- Sits under a drone's elevator and takes the screws of the control horn on top.
- The elevator is hollow fluted sheet, 4 mm thick with 0.35 mm skins, and crushes easily.
- It has two holes of 4.9 mm, 17 mm apart along the span.
- The horn's base has matching holes for 2.2 mm tapping screws, and reaches 9 mm ahead of and behind their line.
- The rod's eye in the horn is 25 mm above the sheet and 33 mm ahead of the screws' line. At worst the rod pushes it aft with 41 N, at 38° upward from the sheet.
- It hangs in the airstream and brushes grass, so it should be shallow.
- 300 a year.

The push tips the horn about the rear edge of its base, 42 mm behind the eye. The screws together hold 41 × (42 × sin 38° + 25 × cos 38°) / 9 = 208 N, or about 104 N each. Bare screw heads would tear through skins of 0.35 mm.

A plate 25 mm long, 8 mm wide and 1.6 mm thick spreads that to about 1.4 MPa. Its ends are round, so nothing catches in grass.

Two bosses of 4.8 mm rise into the sheet's holes and have 1.8 mm pilots, into which the screws cut their own thread. They are 3.8 mm long, 0.2 mm less than the sheet. The screws therefore squeeze the sheet just enough to hold it, then the horn lands on the bosses and the flutes are safe.

It is PETG, printed solid so that the threads have full material round them, and with the bosses upward, so it needs no support.

CAD program (CadQuery, mm):

```python
"""Elevator backing plate."""

import cadquery as cq

HORN_PITCH = 17
BACKING_W = 8
BACKING_T = 1.6
BOSS_D = 4.8
SQUEEZE = 0.2  # the bosses are so much shorter than the sheet, so that the screws clamp it
STAB_T = 4
TAPPING_PILOT = 1.8
SIDES = (1, -1)


def pair(x, y):
    return [(s * x, y) for s in SIDES]


surface = STAB_T

plate = (
    cq.Workplane("XY")
    .slot2D(HORN_PITCH + BACKING_W, BACKING_W)
    .extrude(-BACKING_T)
    .pushPoints(pair(HORN_PITCH / 2, 0))
    .circle(BOSS_D / 2)
    .extrude(surface - SQUEEZE)
    .faces(">Z")
    .workplane(origin=(0, 0, 0))
    .pushPoints(pair(HORN_PITCH / 2, 0))
    .hole(TAPPING_PILOT)
)

result = plate
```
